- Covers one connection on an electricity meter and stays attached when open. Each meter has four: 400,000 a year.
- Datum is the hinge axis; y runs along the closed cover, z outward.
- It turns between side walls 15.6 apart and 1.2 thick, with 1.8 holes on the axis. Swing: 91 degrees.
- The housing's front wall lies at z = -2. There is room to y = 13, where the housing ends. Past y = 12.2 the open cover lies between two ears, 13.4 apart.
- A fixed sealing eye, 3.4 wide and 1.3 thick, stands at y = 10.4 and reaches z = 1.3. Its 1.3 hole is centred at z = -0.35 and takes 0.8 wire, which runs along y.
- Both walls have round dimples, radius 0.55 and 0.15 deep, at y = 8.8 to hold it shut.
- A thumb may press it with 50 N. Indoors, -25 to 55 °C, near 230 V, so it must resist flame.

The cover must hinge, snap shut and let a wire through a fixed eye, all in one moulding. PC V0 gives the flame resistance. The spring is in the side walls: the cover measures 15.9 across its pips and the plate is too stiff to give, so the walls part by 0.3 as it snaps. The mould parts through the pins, so they need no slides.

The plate is 15.2 mm wide, which leaves 0.2 at each wall. Pins of 1.6 mm cross that gap and enter the walls by 1.1; their ends are chamfered to ease them in. Pips stand out 0.35 and so engage the dimples by 0.15.

A slot of 4.0 x 1.9 clears the eye by 0.3 all round. The sealing wire needs a groove down to the bottom of the eye's hole, at z = -1. That is deeper than the 1.6 mm plate, so a keel 6.2 mm wide closes it from below with 1 mm of plastic. The keel and the tip reach z = -2, where the housing backs the keel against a thumb.

The model, in CadQuery:

```python
"""Flap."""

import math

import cadquery as cq

WIDTH = 18
SIDE = 1.2
RIB = 1
PLAY = 0.2
LOOSE = 0.3
PIN_D = 1.6
FLAP_W, FLAP_L, FLAP_FACE = WIDTH - 2 * (SIDE + PLAY), 12, 1
FLAP_T = 1.6
FLAP_BACK = 2
KEEL_W = 6.2
PIN_L = 1.3
TIP_W, TIP_L, TIP_R = 13, 13, 0.9
GROOVE_W, GROOVE_FROM, GROOVE_DEEP, GROOVE_R = 1.6, 6.2, 2, 3
EYE_AT = 10.4
EYE_W = 3.4
EYE_T = 1.3
PIP_AT, PIP_R, PIP_OUT = 8.8, 0.55, 0.35


def span(x0, x1, y0, y1):
    """A rectangle by its four sides."""
    return cq.Workplane("YZ").moveTo((x0 + x1) / 2, (y0 + y1) / 2).rect(abs(x1 - x0), abs(y1 - y0))


# plate with a round hinge end
back = FLAP_FACE - FLAP_T
flap = (
    cq.Workplane("YZ")
    .moveTo(0, FLAP_FACE)
    .lineTo(FLAP_L, FLAP_FACE)
    .lineTo(FLAP_L, back)
    .lineTo(math.sqrt(FLAP_FACE**2 - back**2), back)
    .threePointArc((-FLAP_FACE, 0), (0, FLAP_FACE))
    .close()
    .extrude(FLAP_W / 2, both=True)
)

tip = (
    span(FLAP_L, TIP_L, -FLAP_BACK, FLAP_FACE)
    .extrude(TIP_W / 2, both=True)
    .edges(">Y and >Z")
    .fillet(TIP_R)
)

# keel under the groove
keel = (
    cq.Workplane("YZ")
    .polyline([
        (GROOVE_FROM - FLAP_BACK, 0),
        (FLAP_L, 0),
        (FLAP_L, -FLAP_BACK),
        (GROOVE_FROM + RIB, -FLAP_BACK),
    ])
    .close()
    .extrude(KEEL_W / 2, both=True)
)

# for the sealing wire
groove = (
    span(GROOVE_FROM - PLAY, TIP_L, FLAP_FACE - GROOVE_DEEP, FLAP_FACE + GROOVE_R)
    .extrude(GROOVE_W / 2, both=True)
    .edges("<Y and <Z")
    .fillet(GROOVE_R)
)

eye = cq.Workplane("XY", origin=(0, EYE_AT, 0)).box(EYE_W + 2 * LOOSE, EYE_T + 2 * LOOSE, 2 * FLAP_BACK)

pins = (
    cq.Workplane("YZ")
    .circle(PIN_D / 2)
    .extrude(FLAP_W / 2 + PIN_L, both=True)
    .edges("<X or >X")
    .chamfer(LOOSE)  # lead-ins of the pins
)

# detent pips
pips = (
    cq.Workplane("XY", origin=(0, PIP_AT, 0))
    .rarray(FLAP_W - 2 * (PIP_R - PIP_OUT), 1, 2, 1)
    .sphere(PIP_R, direct=(1, 0, 0))
)

result = flap.union(tip).union(keel).cut(groove).cut(eye).union(pins).union(pips)
```
